A 25 g toy quadcopter flies on four small rotors, two of each hand. This propeller is the hand that lifts when it turns clockwise, seen from above. Datum: the shaft axis, with z = 0 in the blades' plane, mm.

- Shaft: 0.8 across, plain, coming up from the motor at z = -4.2 and ending at z = 0.8.
- The motor pod's rim is at z = -3.3, with a 5.3 opening.
- The body's flank is about 20 from the axis at its nearest.
- The body's shoulder, which carries the arm, reaches under the blades to about 11 from the axis. Its top there is at z = -2.7.
- Thrust: 6 g at 28,000 rpm and 10 g at 35,000 rpm, from 0.45 mN·m at most.
- Folded for the pocket, the propeller must lie along its arm, turned toward the body by 11° at the rear and 4° at the front. The other propeller of that side is then level with it, 9.9 from axis to axis; the front one's axis is 4.2 to the side of the rear arm's line.
- It hits walls and fingers. Users replace it by hand, without tools.

We need 600,000 a year.

Crashes decide the material: PA6 bends where a stiffer plastic would snap. Hub and blades are one injection moulding.

Two blades, so that the propeller lies along the folded arm. Exactly along it, a rear blade would run into the front propeller's hub: half the chord and half the hub take 3.1 + 1.55 = 4.65 mm, and there are 4.2 mm. Turned toward the body by 11° and 4°, the two propellers clear each other by about 0.4 mm in plan, so the blades can't grow wider. The diameter is 36 mm, which leaves about 2 mm to the flank at the nearest. Over the shoulder the blades' lower edge is at z = -1.0, which leaves about 1.7 mm. At 35,000 rpm the tips run at π x 0.036 x 35,000 / 60 = 66 m/s.

The blade angle falls from about 23° at the hub to 12° at the tip, because the tip moves faster. The chord is widest, 6.3 mm, at 10 mm radius. The blades are flat below and arched above. The thrust is an estimate until it is measured.

The hub is 3.1 mm across and reaches down to z = -3.5, just into the pod's opening. Three crush ribs on 0.7 mm grip the 0.8 mm shaft, for pushing on and pulling off by hand; the grip is to be tested. A step in the bore meets the shaft's end and sets the height.

Each blade has a letter A on its flat underside at 7 mm radius, 2 mm high and raised 0.15 mm. Without it, nothing on the part would tell the user which hand it is. The other hand fits the same shaft, and on the wrong motor it pushes down and tips the quadcopter over at take-off. The letter's sides run along the shaft, so that it leaves the mould, and it stays above the blade's lower edge, so it takes no clearance.

The user must also see which motor takes an A. The designer of the other hand is asked for a B of the same size, and the frame's designer for the matching letter on top of each shoulder, in place of the dimple there: A at the front right and rear left, B at the front left and rear right, 2 mm high and sunk 0.15 mm, to keep the gap under the blades.

The part in CadQuery (millimetres):

```python
"""Propeller A."""

import math
import cadquery as cq

BLADE_Z = 27.0
MOTOR_LENGTH = 15
MOTOR_Z = 7.8
SHAFT_LENGTH = 5
SPINNER_D, SPINNER_BELOW, SPINNER_ABOVE, SPINNER_VENT = 3.1, 3.5, 2.6, 0.6
SPINNER_BORE, SPINNER_GRIP = 0.85, 0.7  # between and over three crush ribs
SPINNER_ROUND = 1.15
BLADE = [(0.9, 2.0, 0.9), (4, 4.2, 0.8), (7, 5.7, 0.75), (10, 6.3, 0.75), (13, 5.8, 0.75), (15.3, 4.6, 0.7), (16.8, 3.1, 0.65), (17.6, 1.8, 0.6), (18, 0.6, 0.5)]
ROOT_ANGLE, TIP_ANGLE = 23, 12
BLADE_EDGE = 0.4
LETTER_RADIUS, LETTER_RAISE = 7, 0.15  # where the hand's letter stands on a blade, and its height over the underside
MOTOR_TOP = MOTOR_Z + MOTOR_LENGTH
SHAFT_END = MOTOR_TOP + SHAFT_LENGTH - BLADE_Z  # above the blades' plane


def tan(degrees):
    return math.tan(math.radians(degrees))


def crush_ribs(grip, bore, width, from_z, to_z, lead_in):
    """Three ribs in a bore about z, which a shaft flattens; beyond to_z they run out into the wall."""
    rib = (
        cq.Workplane("XZ")
        .polyline([(grip / 2, from_z), (grip / 2, to_z), (bore / 2, to_z + lead_in), (bore / 2, from_z)])
        .close()
        .extrude(width / 2, both=True)
    )
    return [rib.rotate((0, 0, 0), (0, 0, 1), angle) for angle in (0, 120, 240)]


def blade_slope(radius):
    return tan(ROOT_ANGLE) + (tan(TIP_ANGLE) - tan(ROOT_ANGLE)) * radius / BLADE[-1][0]


hand = -1

sections = []
for radius, chord, thick in BLADE:
    half, rise, low = chord / 2, hand * chord / 2 * blade_slope(radius), -BLADE_EDGE / 2
    sections.append(
        cq.Workplane("YZ", origin=(radius, 0, 0))
        .moveTo(-half, -rise - low)
        .lineTo(-half, -rise + low)
        .lineTo(half, rise + low)
        .lineTo(half, rise - low)
        .threePointArc((0, thick + low), (-half, -rise - low))
        .close()
        .val()
    )
blade = cq.Workplane(obj=cq.Solid.makeLoft(sections))

# The letter A under the blade, its foot toward the hub; its sides run along z, to leave the mould
letter = (
    cq.Workplane("XY", origin=(LETTER_RADIUS, 0, 0))
    .polyline([(1, -0.2), (1, 0.2), (-1, 1), (-1, 0.6), (-0.5, 0.4), (-0.5, -0.4), (-1, -0.6), (-1, -1)])
    .close()
    .polyline([(0.5, 0), (-0.15, 0.26), (-0.15, -0.26)])
    .close()
    .extrude(2, both=True)
    .intersect(blade.translate((0, 0, -LETTER_RAISE)))
)

hub, bore, vent = SPINNER_D / 2, SPINNER_BORE / 2, SPINNER_VENT / 2
propeller = (
    cq.Workplane("XZ")
    .moveTo(0, -SPINNER_BELOW)
    .lineTo(hub - 0.08, -SPINNER_BELOW)
    .lineTo(hub, -0.6)
    .lineTo(hub, SPINNER_ABOVE - SPINNER_ROUND)
    .tangentArcPoint((hub - SPINNER_ROUND, SPINNER_ABOVE), relative=False)
    .lineTo(0, SPINNER_ABOVE)
    .close()
    .revolve(360, (0, 0, 0), (0, 1, 0))
)
for angle in (0, 180):
    propeller = propeller.union(blade.rotate((0, 0, 0), (0, 0, 1), angle))
    propeller = propeller.union(letter.rotate((0, 0, 0), (0, 0, 1), angle))

# Pushed on a 0.8 mm motor shaft until the step in the bore meets the shaft's end
propeller = propeller.cut(
    cq.Workplane("XZ")
    .polyline([
        (0, -SPINNER_BELOW), (bore + 0.25, -SPINNER_BELOW), (bore, 0.3 - SPINNER_BELOW), (bore, SHAFT_END),
        (vent, SHAFT_END), (vent + 0.03, SPINNER_ABOVE), (0, SPINNER_ABOVE),
    ])
    .close()
    .revolve(360, (0, 0, 0), (0, 1, 0))
)
for rib in crush_ribs(SPINNER_GRIP, SPINNER_BORE + 0.05, 0.2, SHAFT_END, 0.8 - SPINNER_BELOW, -0.4):
    propeller = propeller.union(rib)

result = propeller
```
